- Closes half of the 45 mm gap between a robot base's plastic top and the mild steel load plate above it. An identical piece, turned by half a turn about the base's centre, closes the rest.
- Datum: the base's centre; x across, y rearward.
- It must hide screw heads, 9.5 mm across, at x 228, y 170 and -170.
- A laser scanner, 44 mm across, stands in the gap at x -246, y 280. It looks everywhere except into the quarter between the +x and -y directions. A second one is at x 246, y -280.
- The load plate has a window from x 22 to 228 and from y -268 to -182, with corners of radius 20.
- The plastic top must carry no load, and the load plate lifts off with this piece on it.
- Only knocks from hands and feet. 200 a year.

The scanners decide the plan. The rear wall has to stay short of y 280 and the side wall inside x 246, or they would cut into the view. I put the outer faces at y 276 and x 240. That also clears the screw heads inside.

At the scanner's corner the wall turns by 45 degrees and passes about 16 mm from its housing. The ends come within a few millimetres of the second piece, so the ring looks closed.

It is one strip of 2 mm mild steel, laser cut, with a 90 and a 45 degree bend. The same steel as the load plate lets it be welded to that plate's underside, and it needs no flange or screws. On the turned piece the plate's window runs over 34 mm of the slanted wall, so that wall is welded on either side of the window, where 11 and 15 mm of it lie under the plate. The gap isn't closed there: a piece of the window, 34 mm long and up to 9 mm wide, lies outside the wall and leads over its edge into the base. The window's corner at x 228, y -268 must get a radius of 55 instead of 20. Its edge then runs about 4 mm inside the wall, which meets the plate over its whole length and can be welded anywhere along it. It is 44.5 mm high, so 0.5 mm stays open above the plastic top.

CAD program (FreeCAD, mm):

```python
"""Plinth. The origin is on the floor, under the base's centre."""

import math
import FreeCAD as App
import Part
from FreeCAD import Vector

UP = Vector(0, 0, 1)


def outline(corners):
    """A face through (x, y) or (x, y, fillet radius) corners."""
    points = [Vector(*c[:2]) for c in corners]
    arcs, starts, ends = [], [], []
    for i, corner in enumerate(corners):
        point = points[i]
        start = end = point
        arc = None
        if len(corner) > 2:
            radius = corner[2]
            back = (points[i - 1] - point).normalize()
            ahead = (points[(i + 1) % len(points)] - point).normalize()
            half = back.getAngle(ahead) / 2
            inward = (back + ahead).normalize()
            start = point + back * (radius / math.tan(half))
            end = point + ahead * (radius / math.tan(half))
            middle = point + inward * (radius / math.sin(half) - radius)
            arc = Part.Arc(start, middle, end).toShape()
        arcs.append(arc)
        starts.append(start)
        ends.append(end)
    edges = []
    for arc, end, start in zip(arcs, ends, [*starts[1:], starts[0]]):
        if arc:
            edges.append(arc)
        edges.append(Part.LineSegment(end, start).toShape())
    return Part.Face(Part.Wire(edges))


def folded(path, thick):
    """The section of a bent sheet: one face runs through (x, y, radius) corners, and the metal lies to its left."""
    ways = [(Vector(*b[:2]) - Vector(*a[:2])).normalize() for a, b in zip(path, path[1:])]
    other = []
    for corner, before, after in zip(path, [ways[0], *ways], [*ways, ways[-1]]):
        point = Vector(*corner[:2]) + UP.cross(before + after) * (thick / (1 + before.dot(after)))
        other.append((point.x, point.y, *(r - math.copysign(thick, before.cross(after).z) for r in corner[2:])))
    return outline([*path, *other[::-1]])


def pad(face, z0, z1):
    """Extrudes a face between two heights."""
    return face.translated(UP * z0).extrude(UP * (z1 - z0))


BASE_X = 300
BASE_R = 60
CORNER_X = BASE_X - BASE_R
SHEET = 2
SKIRT_Z = (25, 256)
TOP_THICK = 10
TOP_Z = SKIRT_Z[1] + TOP_THICK
LOAD_Z = 311
PLINTH = [(CORNER_X, -232), (CORNER_X, 276, 6), (-196, 276, 6), (-238.5, 233.5)]

plinth = pad(folded(PLINTH, SHEET), TOP_Z + 0.5, LOAD_Z)

result = plinth
Part.show(result)
```
